This is the upper surface of a drone's tailplane. Bonded to the frame below, it closes the box that resists twisting. Datum: x aft from the leading edge, y from the centre line.

- Section: symmetrical, chord 290, 11.5% thick, the same all along the span.
- The leading-edge strip has a step for the skin at x 3. The rear spar's back face is at x 212.
- Ribs stand near y ±170, ±352 and ±540, with end pieces from ±612.
- The fins' inner faces are at y ±636 at this height.
- Boom housings, 40 wide, fill the leading edge at y ±440 back to x 78.
- Servo housings, 62 x 28, show through, centred at x 133, y ±368.
- Air load: up to about 800 Pa. Every gram here upsets the balance.
- 40 a year.

The section doesn't change along the span, so the surface bends one way only and a flat sheet can make it. I use 0.8 mm birch plywood. At 700 kg/m³ the whole skin weighs about 0.15 kg, which matters this far behind the balance.

The outline and openings are laser-cut in the flat, and the sheet is then bent hot to the section. It starts on the step of the leading-edge strip, so the surface runs on flush, and it ends with the rear spar.

One piece, 1,270 mm long, covers the span without a seam and stops about 1 mm short of the fins. The notches for the boom housings and the windows for the servos have 0.3 mm of clearance all round. Their corners have a 4 mm radius, as a sharp corner in thin plywood would start a split.

CAD program (FreeCAD, mm):

```python
"""Tail top skin. The origin is on the leading edge, but x points forward here, so the brief's x values are negative."""

import FreeCAD as App
import Part
from FreeCAD import Vector

SKIN, TAIL_SKIN = 1, 0.8
GLUE = 0.15
CAMBER_AT = 0.4
WEDGE_CHORD = 75
HINGE_GAP = 3
SERVO_OFFSET = 10
SHORT_LINK = 72
WELL, WELL_R = (62, 28, 26), 4
BOOM_Y = 440
TAIL_CHORD = 290
TAIL_THICK = 0.115
TAIL_HALF = 635
TAIL_HINGE_X = WEDGE_CHORD - TAIL_CHORD
TAIL_SERVO_Y = 368
SHOE_W = 40
SHOE_NOTCH = 78
SIDES = (-1, 1)


def foil(chord, thick, camber, face, inset, count):
    """The upper (face 1) or lower (-1) line of a four-digit aerofoil from nose to tail, inset from the outside."""

    def spot(s):
        u = s * s
        half = 5 * thick * (0.2969 * s - 0.126 * u - 0.3516 * u**2 + 0.2843 * u**3 - 0.1036 * u**4)
        mean = camber * (1 - ((u - CAMBER_AT) / (CAMBER_AT if u < CAMBER_AT else 1 - CAMBER_AT)) ** 2)
        return Vector(-chord * u, chord * (half + face * mean) + SKIN * u + GLUE, 0)

    points = []
    for s in (k / count for k in range(count)):
        way = (spot(s + 1e-6) - spot(s)).normalize()
        points.append(Vector(spot(s).x - inset * way.y, face * (spot(s).y + inset * way.x), 0))
    return [*points, Vector(-chord, face * (max(SKIN - inset, 0) + GLUE / 2), 0)]


def tail_line(face, inset=0.0, count=20):
    return foil(TAIL_CHORD, TAIL_THICK, 0, face, inset, count)


def arcs(points):
    """A fair line of arcs, each through three of the points."""
    return [Part.Arc(*points[k : k + 3]).toShape() for k in range(0, len(points) - 2, 2)]


def skin_section(outer, inner):
    tail = Part.LineSegment(outer[-1], inner[-1]).toShape()
    nose = Part.LineSegment(inner[0], outer[0]).toShape()
    return Part.Face(Part.Wire([*arcs(outer), tail, *reversed(arcs(inner)), nose]))


def station(y):
    """The plane of a rib: x forward, y up."""
    return App.Placement(Vector(0, y, 0), App.Rotation(Vector(1, 0, 0), 90))


TAIL_SERVO_X = TAIL_HINGE_X + SHORT_LINK


def rounded_block(x, y, length, width, radius, reach=40):
    """A block centred on (x, y), with its upright edges rounded."""
    block = Part.makeBox(length, width, 2 * reach, Vector(x - length / 2, y - width / 2, -reach))
    upright = [e for e in block.Edges if e.BoundBox.ZLength > reach]
    return block.makeFillet(radius, upright)


def tail_skin_trim(face):
    trim = [rounded_block(0, side * BOOM_Y, 2 * SHOE_NOTCH + 0.6, SHOE_W + 0.6, WELL_R) for side in SIDES]
    if face > 0:
        for side in SIDES:
            trim.append(rounded_block(TAIL_SERVO_X + SERVO_OFFSET, side * TAIL_SERVO_Y, WELL[0] + 0.6, WELL[1] + 0.6, WELL_R))
    return trim


face = 1

section = skin_section(tail_line(face)[2:], tail_line(face, TAIL_SKIN)[2:])
skin = section.transformed(station(-TAIL_HALF).toMatrix()).extrude(Vector(0, 2 * TAIL_HALF, 0))

# everything behind the hinge gap goes
behind = Part.makeBox(100, 2 * TAIL_HALF + 2, 100, Vector(TAIL_HINGE_X + HINGE_GAP - 100, -TAIL_HALF - 1, -50))
skin = skin.cut(behind)
for block in tail_skin_trim(face):
    skin = skin.cut(block)

result = skin
Part.show(result)
```
